A robot's wrist axes are zeroed mechanically: a dial gauge pushes a sprung pin onto the next link, and the deepest point of a notch there marks zero. Please design that pin.

It slides in a small threaded cartridge. Take the cartridge's seat as zero, outward positive. The guide bore is Ø4 from −10 to +1; above it a Ø8 bore holds the return spring, which pushes on a 0.6 mm retaining clip for a Ø3.2 groove. The clip's underside sits at +9. Below −10 the pin may have to pass through an M8 thread with a 6.8 mm core.

The moving link passes at −22.5, and at rest the pin must clear it by 1.5 mm. The notch is a Ø6 drill point. The force is a few newtons, by hand. Damp and dust occur. Three per robot, 900 a year.

The pin has two diameters. A Ø3.96 stem slides in the guide bore, and a Ø5.96 body below it reaches the link. The shoulder between them, at −10, rests against the cartridge's end, so the spring cannot pull the pin out and its rest position is fixed. The body clears the 6.8 mm thread core by 0.4 mm all round.

The tip ends at −21, which gives the 1.5 mm gap. It is a 90° cone with a 1 mm flat. This is sharper than a drill point, so the tip settles near the bottom of the notch before the flanks touch.

The stem runs up to +11, with the clip's groove from 8.9 to 9.6, and its end is chamfered to enter the guide bore and the spring. The clip is pushed into its groove from the side.

Stainless 303 turns cleanly and does not rust fast in the bore. Both ends are turned on bar, and the sliding diameters are ground.

CAD program (build123d, mm):

```python
"""Short gauge pin."""

from build123d import *

SLIP = 0.04
GROOVE_PLAY = 0.1
STUD_LENGTH = 10
SHORT_REACH = 21
GAUGE_PIN_D = 6
GAUGE_STEM_D = 4
GAUGE_STEM_END = 11
GAUGE_BORES = (GAUGE_STEM_D, -STUD_LENGTH, 1), (8, 1, 8)
GAUGE_SPRING_FITTED = 8
GAUGE_CLIP = (3.2, 7, 0.6)
GAUGE_CLIP_AT = GAUGE_BORES[1][1] + GAUGE_SPRING_FITTED


def revolved(points, plane=Plane.XY, mode=Mode.ADD):
    """Revolves the corners (diameter, z) or (diameter, z, blend radius) about the plane's normal."""
    with BuildSketch(Plane(plane.origin, x_dir=plane.x_dir, z_dir=-plane.y_dir)) as half:
        with BuildLine():
            Polyline(*[(p[0] / 2, p[1]) for p in points], close=True)
        make_face()
        for d, z, blend in (p for p in points if len(p) == 3 and p[2]):
            fillet(half.vertices().sort_by_distance((d / 2, z, 0))[0], blend)
    revolve(half.sketch, Axis(plane.origin, plane.z_dir), mode=mode)


def solid_of(points, plane=Plane.XY, mode=Mode.ADD):
    revolved([(0, points[0][1]), *points, (0, points[-1][1])], plane, mode)


def disc(d, z0, z1, plane=Plane.XY, mode=Mode.ADD, bore=0):
    revolved([(bore, z0), (d, z0), (d, z1), (bore, z1)], plane, mode)


def gauge_pin(reach):
    """The corners (diameter, z) of a probe pin, from its point to the end of its stem."""
    body, stem = GAUGE_PIN_D - SLIP, GAUGE_STEM_D - SLIP
    return [(1, -reach), (body, 2.5 - reach), (body, -STUD_LENGTH), (stem, -STUD_LENGTH), (stem, GAUGE_STEM_END - 0.3), (stem - 0.6, GAUGE_STEM_END)]


GAUGE_GROOVE = (GAUGE_CLIP[0], GAUGE_CLIP_AT - GROOVE_PLAY, GAUGE_CLIP_AT + GAUGE_CLIP[2])
reach = SHORT_REACH

with BuildPart() as pin:
    solid_of(gauge_pin(reach))
    disc(GAUGE_PIN_D, *GAUGE_GROOVE[1:], mode=Mode.SUBTRACT, bore=GAUGE_GROOVE[0])

result = pin.part
```
